- The tread of a drive wheel for an indoor robot that often turns on the spot. It must grip hard floors without marking them, and its rolling diameter is used to measure distance.
- Datum: the wheel's middle plane.
- It sits on an aluminium rim, 98 mm in diameter and 25.5 mm wide, with a central rib 8 mm wide and 102 mm in diameter.
- Rolling diameter: 125 mm.
- The nearest fixed wall is 14 mm beyond the rim's inner face.
- Loads: 55 N standing, 2.8 N m of torque either way, and 710 N for an instant when dropped off an edge.
- 120 a year.

The tread must neither creep round the rim nor walk off it, or the distance count drifts. I mould it in natural rubber directly onto the wheel centre. Natural rubber does not hold to bare aluminium, so the rim is first degreased, blasted and coated with a rubber-to-metal bonding agent, which joins the two as the rubber vulcanises. The torque puts 2.8 / 0.049 = 57 N on some 7,800 mm² of bond, which is under 0.01 MPa. The rubber also closes round the rim's rib, which holds it sideways.

The rubber is 11.5 mm thick over the rib and about 13 mm beside it, enough to soften a drop. A grey compound avoids black marks.

The tread is crowned: 125 mm in the middle and 2 mm less in radius at the edges. It touches the floor on a narrow band, so the rolling diameter is well defined and turning on the spot scrubs less. The edges are rounded by 1.5 mm.

The crown is also the largest diameter, so the mould parts there and both halves release.

The model, in build123d:

```python
"""Tyre. A crowned rubber tread, vulcanised onto the wheel centre."""

from build123d import *

WHEEL_D = 125
WHEEL_WIDTH = 25.5
TYRE_CROWN, TYRE_EDGE, RIM_D = 2, 1.5, 98
RIB_D, RIB_WIDTH = 102, 8  # keys the tyre


def rim_section():
    """The outside of the rim with the rib that keys the tyre, as (diameter, z) from the inner face to the outer."""
    face, rib = WHEEL_WIDTH / 2, RIB_WIDTH / 2
    return [(RIM_D, -face), (RIM_D, -rib - 1), (RIB_D, -rib), (RIB_D, rib), (RIM_D, rib + 1), (RIM_D, face)]


face, shoulder = WHEEL_WIDTH / 2, WHEEL_D / 2 - TYRE_CROWN
with BuildPart() as tyre:
    with BuildSketch(Plane.XZ) as section:
        with BuildLine():
            Polyline((shoulder, -face), *[(d / 2, z) for d, z in rim_section()], (shoulder, face))
            ThreePointArc((shoulder, face), (WHEEL_D / 2, 0), (shoulder, -face))
        make_face()
        fillet(section.vertices().group_by(Axis.X)[-1], TYRE_EDGE)
    revolve(axis=Axis.Z)

result = tyre.part
```
